Rear half of a drone's camera housing. Origin: camera centre on the tilt axis; x along that axis, y rearward, z up.

- The front half meets it at y 0: an 18 barrel from x -11.4 to 11.2, with pilot holes for two 1.2 tapping screws, 4 long, at x -8.2, z ±5.7.
- Bearing: 7 across, x -11.4 to -9.4.
- Tilt motor's rotor: 13 across, face at x 9, M1.4 threads at y -1.9, z ±3.3; 3 long screws, which may enter it by 1.55 at most, as the windings lie right behind.
- The sensor's board ends at y 3.4. It sheds 0.6 W through an 8 x 7 pad, 1.0 thick, to be squeezed by 0.3.
- Tilt runs from -25° to +90° (+y toward +z). Fixed teeth from x 11.5 outward, 6.8 to 7.8 from the axis, at -72° and +72° from +y, must stop it 7° beyond each end. The cover that they stand on begins at x 12.7.
- Stay within 10 of the axis.

Air passes at several m/s. 60,000 a year.

It has to be a heat sink and a stiff motor mount at once, so I die-cast it in aluminium A380 with 1.1 walls, drill the screw holes and paint it.

A hollow pedestal rises from the rear wall to y 4.1, 0.7 from the board, which gives the pad its squeeze. The pad costs 0.6 x 0.0007 / (3 x 0.000056) = 2.5 K. The half barrel has some 640 mm² of skin. At 50 W/m²K that sheds 0.6 W with a rise of about 19 K.

At the motor's end stands a wall about 1.5 thick. A tongue on it reaches forward past the joint to both rotor screws, and a 13.1 recess centres the rotor. The other end has a half seat for the bearing.

The teeth are 144° apart. Less 115° of travel and twice 7°, a lug 15° wide remains, from -40° to -25°. It reaches x 12.4 and so overlaps the teeth by 0.9.

The part in build123d (millimetres):

```python
"""Camera back. Of aluminium: it is the sensor's heat sink and carries the pitch rotor."""

import functools
import math
from build123d import *

SIDES = (1, -1)  # above and below the axis
GLUE_GAP, SEAT_PLAY = 0.06, 0.1  # a side in a moulding; across a pilot
BARREL_X, CAMERA_R, CAMERA_WALL = (-11.4, 11.2), 9, 1.1
SNOUT, SNOUT_Y, SNOUT_DRAFT = (-7, 8.2, 4.7), -11, 14  # from x, to x, half height
SENSOR_Y = 2.6
CAMERA_SCREW, CAMERA_SCREW_D, CAMERA_HEAD_ROOM = (-8.2, 5.7), 1.2, 2.7
SENSOR_T, CAMERA_PAD, PEDESTAL_DRAFT = 0.8, (8, 7, 1), 5  # the sensor board; the thermal pad behind it
GM_R = 6.5
GM_PCD = 7.6
GM_SCREW_D = 1.4
PITCH_X = 9
LINK_T = 1.5
STOP_LUG = (-40, -25)
STOP_X = (11.5, 12.4)
IDLER_BEARING = (4, 7, 2)
PAD_SQUEEZE = 0.3
PEDESTAL_Y = SENSOR_Y + SENSOR_T + CAMERA_PAD[2] - PAD_SQUEEZE
CUT = Mode.SUBTRACT
ADD = Mode.ADD


def tan(angle):
    return math.tan(math.radians(angle))


def polar(radius, angle):
    return radius * math.cos(math.radians(angle)), radius * math.sin(math.radians(angle))


def rect(u0, u1, v0, v1, r=0):
    return [(u0, v0, r), (u1, v0, r), (u1, v1, r), (u0, v1, r)]


def spot(along, u, v, level):
    return Vector(*{"z": (u, v, level), "x": (level, u, v), "y": (u, level, v)}[along])


def sketch(points, level, inset=0.0, along="z"):
    """A face square to an axis, from corners (u, v) or (u, v, radius), drawn in by inset."""
    flat = [Vector(*p[:2]) for p in points]
    sense = math.copysign(1, sum(a.cross(b).Z for a, b in zip(flat, flat[1:] + flat[:1])))
    corners = []
    for k, p in enumerate(flat):
        a, b = (p - flat[k - 1]).normalized(), (flat[(k + 1) % len(flat)] - p).normalized()
        p = p + Vector(-a.Y - b.Y, a.X + b.X) * (sense * inset / (1 + a.dot(b)))
        turn = math.atan2(a.cross(b).Z, a.dot(b))
        if len(points[k]) < 3 or not points[k][2]:
            corners.append([p])
            continue
        r = max(points[k][2] - inset * sense * math.copysign(1, turn), 0.1)
        run = r * math.tan(abs(turn) / 2)
        corners.append([p - a * run, p + (b - a).normalized() * (r / math.cos(turn / 2) - r), p + b * run])
    corners = [[spot(along, p.X, p.Y, level) for p in corner] for corner in corners]
    edges = []
    for corner, after in zip(corners, corners[1:] + corners[:1]):
        edges += [Edge.make_three_point_arc(*corner)] if len(corner) == 3 else []
        edges.append(Edge.make_line(corner[-1], after[0]))
    return Face(Wire(edges))


def prism(points, start, end, draft=0.0, inset=0.0, along="z"):
    """An outline drawn from start to end along an axis, narrowing by the draft."""
    first = sketch(points, start, inset, along)
    if not draft:
        return Solid.extrude(first, spot(along, 0, 0, end - start))
    return Solid.make_loft([first.outer_wire(), sketch(points, end, inset + abs(end - start) * tan(draft), along).outer_wire()], ruled=True)


def peg(u, v, start, end, d, draft=0.0, along="z"):
    """A round of diameter d at its end, which grows toward its start by the draft."""
    plane, length = Plane(spot(along, u, v, start), z_dir=spot(along, 0, 0, end - start)), abs(end - start)
    return Solid.make_cone(d / 2 + length * tan(draft), d / 2, length, plane) if draft else Solid.make_cylinder(d / 2, length, plane)


def pad(*outline, mode=ADD, **sizes):
    add(prism(*outline, **sizes), mode=mode)


def bosses(places, *sizes, mode=ADD, **more):
    add([peg(u, v, *sizes, **more) for u, v in places], mode=mode)


def holes(places, *sizes, **more):
    bosses(places, *sizes, mode=CUT, **more)


def circle_of(diameter, first=0, count=3):
    return [polar(diameter / 2, first + k * 360 / count) for k in range(count)]


def camera_body(way_y, inset=0.0):
    """The barrel's half on that side of its axis, with the snout in front."""
    x0, x1 = BARREL_X
    ends = prism(rect(x0 + inset, x1 - inset * 1.4, -14, 14), -way_y * inset, way_y * 14, 1, along="y")
    barrel = peg(0, 0, -20, 20, 2 * (CAMERA_R - inset), along="x") & ends
    if way_y > 0:
        return barrel
    a, b, half = SNOUT
    snout = prism(rect(a, b, -half, half, 2.2), SNOUT_Y + inset, -2, -SNOUT_DRAFT, inset * (1.03 - tan(SNOUT_DRAFT)), along="y")
    return barrel.fuse(snout).clean()


def camera_half(way_y, seat_half, boss_d, boss_draft):
    add(camera_body(way_y))
    add(camera_body(way_y, CAMERA_WALL), mode=CUT)
    seat = prism(rect(BARREL_X[0] + 0.5, BARREL_X[0] + IDLER_BEARING[2] + 0.8, -seat_half, seat_half), 0, way_y * 9, -1, along="y")
    add([part & camera_body(way_y, CAMERA_WALL / 2) for part in (seat, *(peg(u, v, way_y * 9, 0, boss_d, boss_draft, along="y") for u, v in camera_screws()))])  # bearing seat, screw bosses
    holes([(0, 0)], BARREL_X[0] - 1, BARREL_X[0] + IDLER_BEARING[2], IDLER_BEARING[1] + 2 * GLUE_GAP, along="x")
    holes([(0, 0)], BARREL_X[0] - 1, BARREL_X[0] + 4, IDLER_BEARING[1] - 1.2, along="x")


def camera_screws():
    return [(CAMERA_SCREW[0], v * CAMERA_SCREW[1]) for v in SIDES]


def pitch_screws():
    """Behind the pitch axis, above it and below it, as (y, z)."""
    return circle_of(GM_PCD)


def pedestal(inset=0.0):
    """Reaches from the back's wall to the thermal pad; or its like that much further in."""
    width, height, _ = CAMERA_PAD
    return prism(rect(-width / 2 - 0.5, width / 2 + 0.5, -height / 2 - 0.5, height / 2 + 0.5, 2), PEDESTAL_Y + inset, CAMERA_R + 1, -PEDESTAL_DRAFT, inset * (1 - tan(PEDESTAL_DRAFT)), along="y")


def stop_sector(start, end, inner, outer):
    return [polar(inner, start), polar(outer, start), polar(outer, end), polar(inner, end)]


@functools.cache
def camera_casting():
    (y, z), face = pitch_screws()[1], PITCH_X - LINK_T
    with BuildPart() as back:
        camera_half(1, CAMERA_R, CAMERA_HEAD_ROOM + 2 * CAMERA_WALL, 2)
        holes(camera_screws(), 10, 1.1, CAMERA_HEAD_ROOM, 2, along="y")
        add(pedestal() & camera_body(1, CAMERA_WALL / 2))  # takes the sensor's heat to the skin
        add(pedestal(CAMERA_WALL), mode=CUT)

        # a wall with a tongue that the pitch rotor is screwed to, its pilot, and the stop lug
        wall = prism([(face - (v - y) * tan(1.5), v) for v in (-5, 10)] + [(PITCH_X + 1.2, 10), (PITCH_X + 1.2, -5)], -10, 10)
        add(wall & prism(rect(0, 12, -12, 12), 0, 12, along="x") & peg(0, 0, 0, 12, 2 * CAMERA_R - CAMERA_WALL, along="x"))
        add(wall & prism([(0.1, -z - 2.1), (0.1, z + 2.1), (y - 2, z + 1.9, 1.9), (y - 2, -z - 1.9, 1.9)], 0, PITCH_X, along="x"))
        holes([(0, 0)], BARREL_X[1] + 1, PITCH_X, 2 * GM_R + SEAT_PLAY, 3, along="x")
        pad(stop_sector(*STOP_LUG, GM_R + 0.4, CAMERA_R - 0.7), STOP_X[1], BARREL_X[1] - 0.5, -3, along="x")
    return back.part


with BuildPart() as back:
    add(camera_casting())
    holes(camera_screws(), 2, -1, CAMERA_SCREW_D + 0.2, along="y")
    holes(pitch_screws()[1:], PITCH_X + 1, PITCH_X - 3, GM_SCREW_D + 0.2, along="x")

result = back.part
```
